The first gear of a servo sits on the shaft of its small DC motor. Datum: the motor's front face, z outward along the shaft. The shaft is 1.5 mm, with a knurl 1.56 mm across at its end, from z = 1.6 to 4.0.

It drives a steel wheel of 30 HRC with 48 teeth, module 0.3, shift −0.5, at 8.7 mm between axes; the wheel lies at z = 2.55 to 3.55 and must turn 4.8 times slower. The motor's nose ends at z = 1.0. The gear turns in a round space 4.2 mm across, closed at z = 5.8.

At its nominal voltage the motor runs at 22,500 rpm and stalls at 15 mN·m, in either direction, with light grease. Our finest gear-cutting tool is module 0.3. We build 30,000 servos a year, with one of these in each.

Load is small here and speed is high. At stall the teeth see 15 mN·m / 1.5 mm = 10 N on the wheel's 1 mm face, about 100 MPa at the root, which brass stands. Brass also runs well against the unhardened steel wheel and is quick to turn and hob.

The ratio fixes 10 teeth at module 0.3. A shift of +0.5 avoids undercut and matches the wheel's −0.5, so the axes stay 8.7 mm apart. The tips come to 3.84 mm, inside the 4.2 mm space.

The bore is drilled to 1.5 mm, and the hard knurl bites into it when the pinion is pressed on. No flat or glue is needed, and about 0.5 mm of brass remains between bore and tooth root. The length is 2.4 mm, well over the wheel's 1 mm, so that the full knurl grips and the mesh has spare width at both sides.

The part in CadQuery (millimetres):

```python
"""Motor pinion. Here z = 0 is its end toward the motor, which sits 1.6 mm above the motor's front face."""

import math
import cadquery as cq

MOTOR_PINION = (0.3, 10, 0.5)
PRESSURE_ANGLE, TIP_CUT = 20, 0.1  # the pinions' tips are shortened by a tenth of the module, which leaves them a land
BACKLASH = {0.3: 0.03, 0.4: 0.02, 0.5: 0.015}  # off each gear, by module: least where it counts most at the horn
MOTOR_PINION_L = 2.4
MOTOR_SHAFT_D = 1.5


def polar(r, degrees):
    return r * math.cos(math.radians(degrees)), r * math.sin(math.radians(degrees))


def tip_d(gear):
    module, teeth, shift = gear
    return module * (teeth + 2 + 2 * shift - (2 * TIP_CUT if shift > 0 else 0))


def root_d(gear):
    module, teeth, shift = gear
    return module * (teeth - 2.5 + 2 * shift)


def toothed(gear):
    """Involute teeth with round roots; the first tooth points along +x."""
    module, teeth, shift = gear
    involute = lambda a: math.tan(a) - a
    alpha = math.radians(PRESSURE_ANGLE)
    base, root, tip = module * teeth / 2 * math.cos(alpha), root_d(gear) / 2, tip_d(gear) / 2
    on_pitch = (math.pi / 2 + 2 * shift * math.tan(alpha) - BACKLASH[module] / module) / teeth + involute(alpha)
    half = lambda r: math.degrees(on_pitch - involute(math.acos(min(base / r, 1))))
    foot = root + module / 4
    radii, pitch = [foot + (tip - foot) * k / 4 for k in range(5)], 360 / teeth
    outline = cq.Workplane("XY").moveTo(*polar(foot, -half(foot)))
    for k in range(teeth):
        mid = k * pitch
        outline = (
            outline
            .spline([polar(r, mid - half(r)) for r in radii[1:]], includeCurrent=True)
            .threePointArc(polar(tip, mid), polar(tip, mid + half(tip)))
            .spline([polar(r, mid + half(r)) for r in reversed(radii[:-1])], includeCurrent=True)
            .threePointArc(polar(root, mid + pitch / 2), polar(foot, mid + pitch - half(foot)))
        )
    return outline.close()


result = (
    toothed(MOTOR_PINION)
    .extrude(MOTOR_PINION_L)
    .faces(">Z")
    .workplane(origin=(0, 0, 0))
    .hole(MOTOR_SHAFT_D)
)
```
